People haul a pool cleaner in by its power cable. This part holds the cable inside the hull, so that the pull never reaches the electrical plug.

- One is needed per machine, 60,000 a year.
- The cable is 8.5 mm thick with a soft jacket. Its axis lies in the plane of two boss tops, midway between them.
- The bosses are 7.6 mm across, 9.5 mm to each side of the cable, with 3.1 mm pilots for 3.9 x 16 mm screws.
- Below the cable a fixed ridge, 2 mm wide at its top, crosses it. Its top is 3.05 mm under the cable's axis.
- On both sides the cable turns upward at once, in curves of about 28 mm radius.
- Load: 120 N, straight away from the bosses.
- It stays under pool water for hours; the jacket mustn't be cut.

The ridge stands 1.2 mm inside the cable's round, so a bridge that holds the cable down makes the jacket bend over it. That grips better than squeezing a smooth cable between two smooth faces.

The bridge is 12 mm wide, since the cable starts to curve right beside it. Its arch fits the 8.5 mm cable over the middle 6 mm, then flares slightly and opens through rounded edges to nearly 13 mm at both ends, which suits the cable's curve at rest. Under the 120 N haul, a flare alone could cut the jacket: it leads the cable upward by only 7 degrees, and the other 83 or so would be bent over a sharp edge. So the arch's edge at both ends is rounded to a radius of 2 mm, which leads the cable on until it points straight up. A steeper flare would leave the rounding no room: it takes 1.8 mm of the end face, and the crown's shoulders, just above the ears, have 1.9 mm.

As a beam on screws 19 mm apart, 120 N give 120 x 19 / 4 = 570 N mm. The crown is 3 mm thick, less at the flares and 0.8 mm at the very ends, and sees about 37 MPa. Glass-filled PA6 carries that even when soaked; an unfilled plastic would creep. The ears are 3.4 mm thick, which leaves 12.6 mm of each screw in its boss. The arch opens downward, so a plain two-part mould makes it.

The model, in CadQuery:

```python
"""Cable clamp. A bridge that lies on two bosses at z = 0. Its flared arch bends the jacket over the ridge between them."""

import cadquery as cq

SIDES = (1, -1)
CLEAR = 4.4
CABLE = 8.5
CLAMP_SCREWS = 9.5

r = CABLE / 2

plate = cq.Sketch().rect(12, 2 * (CLAMP_SCREWS + 5)).vertices().fillet(3)
clamp = cq.Workplane("XY").placeSketch(plate).extrude(3.4, taper=1)

arch = (
    cq.Workplane("YZ")
    .polyline([(-r - 1.4, 0), (r + 1.4, 0), (r + 1.2, r + 3), (-r - 1.2, r + 3)])
    .close()
    .extrude(7, both=True)
    .edges("|X and >Z")
    .fillet(r)
    .intersect(cq.Workplane("XY").rect(12, 18).extrude(9, taper=1))
)
clamp = clamp.union(arch)

bore = (
    cq.Workplane("XZ")
    .polyline([(-7, 0), (-7, -r - 0.5), (-3, -r), (3, -r), (7, -r - 0.5), (7, 0)])
    .close()
    .revolve(360, (0, 0, 0), (1, 0, 0))
)
clamp = clamp.cut(bore)

# the arch's mouths, over which a haul bends the cable
clamp = clamp.edges().filter(lambda edge: edge.BoundingBox().ylen > CABLE + 0.4).fillet(2)

screws = (
    cq.Workplane("XY")
    .pushPoints([(0, t * CLAMP_SCREWS) for t in SIDES])
    .circle(CLEAR / 2)
    .extrude(4)
)

result = clamp.cut(screws)
```
